A gantry rolls along two raised beams of a plasma cutting table. This is the far one; 20 are needed a year.

Datum: middle of the length, centre of the section; y along the beam, z up.

- Rollers run on the top face at z 30 and the underside at z -30. The outer face lies against the legs, and the inner face is 60 mm from it.
- Leg end flanges leave 1,674 mm for the length.
- Each leg takes three M6 screws through the outer face: y ±780 and ±820 at z 19, y ±800 at z -19. Their threads are in a steel plate, 68 x 51 x 6 mm, welded inside each end of the beam.
- A rack on the outer face needs M5 threads at y ±213 and ±639, z -3.5.
- An inductive sensor passes 2 mm from the inner face at z 17. It must come to an edge in the metal 8 mm before it reaches y -531 and y 734.
- Two 16 mm steel stop posts are joined to the inner face at y -684 and 783, z 17.
- Load: 205 N rolling; in a torch stall about 820 N from one roller on top and 900 N from the one below.

The rollers need two straight faces 60 mm apart, and legs and sensor need two more. Stock 60 x 60 x 3 square tube in S235 already has all four. It is sawn to 1,668 mm, 3 mm short of each leg flange, and drilled.

Under 205 N at the middle of a 1,600 mm span the tube sags about 0.2 mm. A stalled torch puts 820 N on the top wall and 900 N on the lower one. Taken on a strip of wall as wide as the tube, with corners free to turn, the larger gives about 13 N m on 85 mm³, some 150 MPa; S235 yields at 235 MPa.

The outer wall has three 6.6 mm holes at each end for the leg screws, whose threads lie behind the wall. Four 7 mm holes with 9 mm countersinks take flush rivet nuts, so the rack lies flat.

The sensor needs no added target: a 16 mm hole centred on each end position puts its edge 8 mm ahead. At z 17 the hole stays on the flat of the wall. The posts are welded on.

The part in CadQuery (millimetres):

```python
"""Far beam."""

import cadquery as cq

LENGTH, HEIGHT = 1680, 960
TUBE, TUBE_WALL, TUBE_R = 60, 3, 4  # beams and gantry
BEAM_Z = HEIGHT - TUBE / 2
BEAM_INSET = 6
BEAM_L = LENGTH - 2 * BEAM_INSET
BEAM_BOLT_Y, BEAM_BOLTS = 40, [(-20, 19), (20, 19), (0, -19)]
RACK_HOLE = 6.5  # screws from its back
Y_RACK_TOP = 933
Y_RACK_SCREWS = [426 * (k - 1.5) for k in range(4)]
SENSE_HOLE = 16
Y_WARNING = 8
Y_TRAVEL = (257, 1522)
Y_STOP_Z = 947
Y_SENSOR_Y = 52
CLEAR = {3: 3.4, 4: 4.5, 5: 5.5, 6: 6.6}
RIVET_HOLE = 7
RIVET_HEAD = 9


def sense_holes(travel, sensor, warning):
    """The middles of the two holes whose edges a sensor meets ahead of the ends of that travel."""
    return [end + sensor + s * (SENSE_HOLE / 2 - warning) for end, s in zip(travel, (-1, 1))]


length = BEAM_L
outer_face = cq.Workplane("YZ", origin=(TUBE / 2, 0, 0))
inner_face = cq.Workplane("YZ", origin=(-TUBE / 2, 0, 0))

bore = (
    cq.Workplane("XZ")
    .rect(TUBE - 2 * TUBE_WALL, TUBE - 2 * TUBE_WALL)
    .extrude(length / 2, both=True)
    .edges("|Y")
    .fillet(TUBE_R - TUBE_WALL)
)

tube = (
    cq.Workplane("XZ")
    .rect(TUBE, TUBE)
    .extrude(length / 2, both=True)
    .edges("|Y")
    .fillet(TUBE_R)
    .cut(bore)
)

# end bolts
tube = (
    tube.copyWorkplane(outer_face)
    .pushPoints([(s * (LENGTH / 2 - BEAM_BOLT_Y) + u, v) for s in (-1, 1) for u, v in BEAM_BOLTS])
    .hole(CLEAR[6], TUBE_WALL)
)

# rack rivets
tube = (
    tube.copyWorkplane(outer_face)
    .pushPoints([(y, Y_RACK_TOP - RACK_HOLE - BEAM_Z) for y in Y_RACK_SCREWS])
    .cskHole(RIVET_HOLE, RIVET_HEAD, 90, TUBE_WALL)
)

# sensor holes
tube = (
    tube.copyWorkplane(inner_face)
    .pushPoints([(y - LENGTH / 2, Y_STOP_Z - BEAM_Z) for y in sense_holes(Y_TRAVEL, Y_SENSOR_Y, Y_WARNING)])
    .circle(SENSE_HOLE / 2)
    .cutBlind(TUBE_WALL)
)

result = tube
```
